Please close the outer side of a robot's shoulder bearing against scale and dust. The bearing sits in a 140.06 mm bore in a round cast boss, 196 mm across. I measure from the boss's outer face.

The bearing's outer ring ends 17 mm inside. It has to stay free to shift a little along the bore, so don't clamp it. The pin through the bearing swings 145° with the arm. Its head is 98 mm across and ends 8 mm inside, but the heads of its four screws stand 4 mm proud of the face, within 33 mm of the centre. The boss has six M8 threads, 15 deep, on a 168 mm circle. No load reaches this piece apart from knocks. 600 a year.

The screw heads stand proud and turn, so a flat disc would rub. The cap is hollowed: a pocket 126 mm across leaves its floor 6 mm above the boss's face, 2 mm clear of the heads and 14 mm clear round the pin's head.

A spigot of 139.94 mm centres it in the bore and reaches 12 mm in. That ends 5 mm short of the bearing's outer ring, which stays free to shift. The spigot's wall is 7 mm.

The flange is 190 mm across, just inside the boss, and 12 thick, with six 9 mm holes. M8 x 25 screws then have 13 mm of thread. The floor over the pocket is still 6 mm, enough for knocks.

Everything but the holes is round, so it is turned from S235, drilled and painted. The outside of the spigot and the flange's seat are masked first: the spigot has 0.06 mm of play a side, which a coat of paint would fill.

CAD program (FreeCAD, mm):

```python
"""Bearing cap. z runs outward along the pin; the boss's outer face is at z = 272."""

import math
import FreeCAD as App
import Part
from FreeCAD import Vector


def polar(radius, angle, centre=(0, 0)):
    return (centre[0] + radius * math.cos(math.radians(angle)), centre[1] + radius * math.sin(math.radians(angle)))


def ring(count, radius, start=0, centre=(0, 0)):
    return [polar(radius, start + 360 * k / count, centre) for k in range(count)]


PILOT = 0.06
CLEAR = {3: 3.4, 4: 4.5, 5: 5.5, 6: 6.6, 8: 9, 10: 11, 12: 13.5, 16: 17.5, 24: 30}
SHOULDER_BEARING = (80, 140, 40)
EAR_Y = (212, 272)
EAR_BEARING_Y = 215
EAR_SCREWS = ring(6, 84, 0)

PIN_HEAD = EAR_BEARING_Y + SHOULDER_BEARING[2]

# The profile (radius, z), with every outer corner chamfered
edge = 1
start = PIN_HEAD + 5
top = EAR_Y[1] + 12
pilot_r = (SHOULDER_BEARING[1] - PILOT) / 2
flange_r = 190 / 2
profile = [
    (0, start),
    (pilot_r - edge, start),
    (pilot_r, start + edge),
    (pilot_r, EAR_Y[1]),
    (flange_r - edge, EAR_Y[1]),
    (flange_r, EAR_Y[1] + edge),
    (flange_r, top - edge),
    (flange_r - edge, top),
    (0, top),
]
wire = Part.makePolygon([Vector(r, 0, z) for r, z in profile + profile[:1]])
piece = Part.Face(wire).revolve(Vector(0, 0, 0), Vector(0, 0, 1), 360)

# Recess over the pin head, open towards -z
height = EAR_Y[1] + 1 - PIN_HEAD
cuts = [Part.makeCylinder(126 / 2, height + 1, Vector(0, 0, EAR_Y[1] + 6), Vector(0, 0, -1))]

# Screw holes through the flange
for x, y in EAR_SCREWS:
    cuts.append(Part.makeCylinder(CLEAR[8] / 2, 14, Vector(x, y, EAR_Y[1])))

result = piece.cut(cuts)
Part.show(result)
```
